We need the front closure of a 12 mm air cylinder, which also guides the piston rod. Depths are from the body's front face, in mm.

- Body: 13.0 bore to 3.4 deep, a 30° cone to 12.6, then a 12.6 seat to 12.25.
- A 1 mm retaining ring in a groove from 1.0 to 2.1 deep holds the part in; allow 0.1 of end play.
- Inner face at 10.0 deep.
- Piston rod 5.94, ground, sliding 50 mm.
- Rod seal: U-cup 6 x 9 x 2.3, lips inward. Seat seal: O-ring 10.5 x 1.
- A urethane stop ring, 8.9 outside and 2.2 tall, with a 9.7 x 0.6 flange at its back, must snap in and stand 1.0 proud of the inner face.

Proof pressure of 15 bar pushes outward with 145 N; the piston's blow is about 300 N. Greased, unoiled air. 3,000 a year.

Everything here must be concentric: seat, rod bore and seal grooves. I turn them in one chucking from 6061-T6 and face the outside afterwards. Anodising gives the rod a hard surface to run on.

The length is 7.8 mm, from the inner face to 0.1 short of the ring. The nose is 12.5 and the flange 12.9, with a 30° cone between them that rests on the body's cone. The O-ring groove is 11 mm at the root, so the cord is squeezed to (12.6 − 11)/2 = 0.8 mm.

The rod bore is 6.0 mm over about 3 mm of length, with 0.06 of play before coating. The U-cup's groove, 9 x 2.6, is closed outward by a 0.9 mm lip with a 7 mm hole, through which the seal is folded in. That saves a separate seal retainer. The stop ring sits in a recess 1.2 deep, with a 9.8 undercut for its flange.

The model, in CadQuery:

```python
"""Collar. The inner face, 10.0 deep in the body, is z = 0, and z runs outward to the body's front."""

from math import radians, tan
import cadquery as cq

EDGE = 0.2
LEAD_IN = 0.3
LEAD_ANGLE = 30  # of the cones that a seal passes
RING_BORE = 13
FLANGE_T = 1.2  # in the ring's bore
SEAT_D = 12.6
ROD_D = 6
COLLAR_L = 7.8
SEAT_PLAY = 0.1  # the anodising of body and collar takes some of it
COLLAR_LIP, COLLAR_LIP_D = 0.9, 7  # the rod seal is folded in through this lip
ROD_GROOVE_D, ROD_GROOVE_W = 9, 2.6
GASKET_GROOVE_D, GASKET_GROOVE_W = 11, 1.4
COLLAR_GROOVE_AT = 2.2
BUMPER_D = 9
BUMPER_SINK = 1.2
UNDERCUT_D, UNDERCUT_W = 9.8, 0.7  # a bumper's flange snaps in here


def lead(depth):
    """The length of a lead-in cone of that radial depth."""
    return depth / tan(radians(LEAD_ANGLE))


def bumper_recess(depth):
    """The undercut recess that a bumper snaps into, as (radius, depth) from the rim of its floor to its mouth."""
    mouth, undercut, lip = BUMPER_D / 2, UNDERCUT_D / 2, depth - UNDERCUT_W
    return [(undercut, depth), (undercut, lip), (mouth, lip), (mouth, EDGE), (mouth + EDGE, 0)]


def cover_nose(groove_at):
    """The collar's nose, as (radius, z): the lead-in and the O-ring's groove."""
    r, groove, groove_end = (SEAT_D - SEAT_PLAY) / 2, GASKET_GROOVE_D / 2, groove_at + GASKET_GROOVE_W
    return [(r - LEAD_IN, 0), (r, LEAD_IN), (r, groove_at), (groove, groove_at), (groove, groove_end), (r, groove_end)]


def collar_flange():
    """The cone that the collar rests on, as (radius, z) of its foot and its top."""
    r, flange = (SEAT_D - SEAT_PLAY) / 2, (RING_BORE - SEAT_PLAY) / 2
    top = COLLAR_L - FLANGE_T - lead(SEAT_PLAY / 2)
    return [(r, top - lead(flange - r)), (flange, top)]


def rod_bore():
    """The bore, as (radius, z) from the front inward: the lip, the rod seal's groove and the rod's hole."""
    lip, groove, rod = COLLAR_LIP_D / 2, ROD_GROOVE_D / 2, ROD_D / 2
    groove_end = COLLAR_L - COLLAR_LIP
    groove_start = groove_end - ROD_GROOVE_W
    return [(lip + LEAD_IN, COLLAR_L), (lip, COLLAR_L - lead(LEAD_IN)), (lip, groove_end),
            (groove, groove_end), (groove, groove_start), (rod, groove_start),
            (rod, BUMPER_SINK + EDGE), (rod + EDGE, BUMPER_SINK)]


flange = (RING_BORE - SEAT_PLAY) / 2
result = (
    cq.Workplane("XZ")
    .polyline([*bumper_recess(BUMPER_SINK), *cover_nose(COLLAR_GROOVE_AT), *collar_flange(),
               (flange, COLLAR_L - EDGE), (flange - EDGE, COLLAR_L), *rod_bore()])
    .close()
    .revolve(360, (0, 0, 0), (0, 1, 0))
)
```
